A lever that tightens a mower's drive belt turns on this post, which stands on the deck.

Heights are from the deck's top:

- Deck: 3 mm mild steel, with a 12.5 mm hole on the pivot's axis.
- Lever: 10 mm thick, its underside at 3 mm, with a 16 mm bore and 40 mm across round it. It swings about 20 degrees in all, only when the belt is changed or stretches.
- Retention: an M8 × 16 bolt from above, with a washer 24 mm across and 2 thick. The lever must stay free when the bolt is tight.
- Side load: up to 600 N at the lever. It comes from the belt, whose pulley stands on the lever and is pulled up to 47 mm above the deck, and from a spring that pulls at 27 mm.
- Grass dust and vibration.
- 600 needed yearly.

One turned piece can be foot, journal and nut at once. The foot is 32 mm in diameter and 3 high. It sets the lever's height, gives it a broad seat, and offers a rim for welding to the thin deck. The lever overhangs this rim by 4 mm, so the weld is a fillet with 2 mm legs, which stays below the seat.

The journal is 15.8 mm, 0.2 under the lever's bore, and ends 13.3 mm above the deck. That is 0.3 more than foot and lever together, so the washer clamps on the post and leaves the lever free. For slow, rare movement, steel on steel is good enough and no bush is needed.

An M8 thread runs right through. The bolt's end comes out 0.7 mm below the foot, into the deck's hole.

With all 600 N acting at the height of the upper belt, 44 mm above the foot, the journal sees 26 N m at most. Its section modulus, less the thread's hole, is 362 mm³, so that is 73 MPa. S235 is ample, and welds well. Threads and journal are masked during coating.

The part in CadQuery (millimetres):

```python
"""Arm post."""

import cadquery as cq

DECK_TOP = 222
ARM_Z = DECK_TOP + 3
ARM_T = 10
ARM_POST_D = 32
ARM_JOURNAL_D = 16
ARM_POST_H, ARM_POST_JOURNAL, ARM_BOLT_D = ARM_Z - DECK_TOP + ARM_T + 0.3, ARM_JOURNAL_D - 0.2, 8


def make_arm_post():
    """z = 0 is the deck's top."""
    journal = cq.Workplane("XY").circle(ARM_POST_JOURNAL / 2).extrude(ARM_POST_H)
    return (
        cq.Workplane("XY")
        .circle(ARM_POST_D / 2)
        .extrude(ARM_Z - DECK_TOP)
        .union(journal)
        .faces(">Z")
        .workplane()
        .hole(ARM_BOLT_D)  # M8
    )


result = make_arm_post()
```
